Inside the body of a vertical air slide sit a stop screw and a damper that end the upward stroke. The moving plate is below the body, so it needs two pins that reach up through the body to them. Each runs in a 7 mm way without touching it.

The plate is 15 mm thick, aluminium 6061-T6, with 5 mm holes. The hole for the stop's pin has a 0.3 mm chamfer at the top. The stop's pin must reach 99 mm above the plate's top face. The damper's must reach 95 mm, and stands in a pocket 4 mm deep and 6.5 mm wide. One pin for both places, please. Its tip meets hardened steel at every stroke and holds up to 353 N. That makes 600 a year.

One length suits both places: 99 mm above the shoulder, with the 4 mm pocket making up the difference at the damper.

The pin is 6 mm hardened shafting, which is straight and ground as bought and has a tip that stands up to the blows. In the 7 mm way it keeps 0.5 mm clear all round. As a column fixed at the foot it buckles at π²EI/(4L²), about 3.4 kN, against 353 N.

The lower 10 mm is turned down with CBN and ground to 5.03 mm for a press fit, and ends inside the plate at both depths. The step leaves a shoulder 0.5 mm wide that sets the height. On the chamfered hole of the stop's pin it would see about 97 MPa if the press fit carried nothing, which 6061 stands. Both ends have 0.3 mm chamfers.

The part in CadQuery (millimetres):

```python
"""Push pin."""

import cadquery as cq

MOUTH = 0.3  # chamfer at both ends of the pin
PUSH_D = 6
PUSH_L = 99
PUSH_PRESS_D = 5.03
PUSH_PRESS_L = 10

result = (
    cq.Workplane("XY")
    .circle(PUSH_D / 2)
    .extrude(PUSH_L)
    .union(cq.Workplane("XY").circle(PUSH_PRESS_D / 2).extrude(-PUSH_PRESS_L))
    .faces("<Z or >Z")
    .edges()
    .chamfer(MOUTH)
)
```
